Twelve M8 × 20 button-head bolts hold the outer side plates of a robot's track units to the tie bars behind them. Each bolt needs a piece under its head that spreads the clamping force over the painted aluminium plate. The head is 14 mm across, the plate is 4.76 mm thick with a 9 mm hole, and the bar is tapped 16 mm deep. At least 12 mm of thread must stay engaged. Each bolt is tightened to about 9 kN. The face is outside, in mud and spray, and brushes past door frames. At 60 robots a year, 720 pieces are needed.

Straight under the head, 9 kN would press on a ring of only 90 mm² and bite through the paint at 100 MPa. A disc 22 mm across has 316 mm² against the plate, which brings the mean pressure down to about 28 MPa.

The bolt's length limits the thickness. At 3 mm, 20 - 3 - 4.76 = 12.2 mm of thread is left in the bar.

For 720 a year the quickest way is 22 mm bright bar in 6061-T6, whose outside needs no turning. The lathe drills the 9 mm hole, cuts a 1 mm chamfer on the outer edge so that it doesn't catch on a door frame, and parts the piece off. It is tumbled and powder-coated. The bolt's head will still mark the boss's own coat, but a boss is easily replaced.

CAD program (build123d, mm):

```python
"""Tie boss."""

from build123d import *

CLEAR = {3: 3.4, 4: 4.5, 5: 5.5, 6: 6.6, 8: 9, 10: 11}
BOSS_D = 22
BOSS_T = 3


def polygon(plane, points):
    with BuildSketch(plane) as s:
        Polygon(*points, align=None)
    return s.sketch


def half_section(*points, plane=Plane.XZ):
    """The half section of a turned piece: (r, z), or (r, z, c) for a corner with a chamfer of c."""
    out = []
    for before, p, after in zip((points[-1], *points), points, (*points[1:], points[0])):
        here = Vector(p[:2])
        out += [here + (Vector(q[:2]) - here).normalized() * p[2] for q in (before, after)] if len(p) > 2 else [here]
    return polygon(plane, out)


with BuildPart() as p:
    revolve(half_section((CLEAR[8] / 2, 0), (BOSS_D / 2, 0), (BOSS_D / 2, BOSS_T, 1), (CLEAR[8] / 2, BOSS_T)), Axis.Z)

result = p.part
```
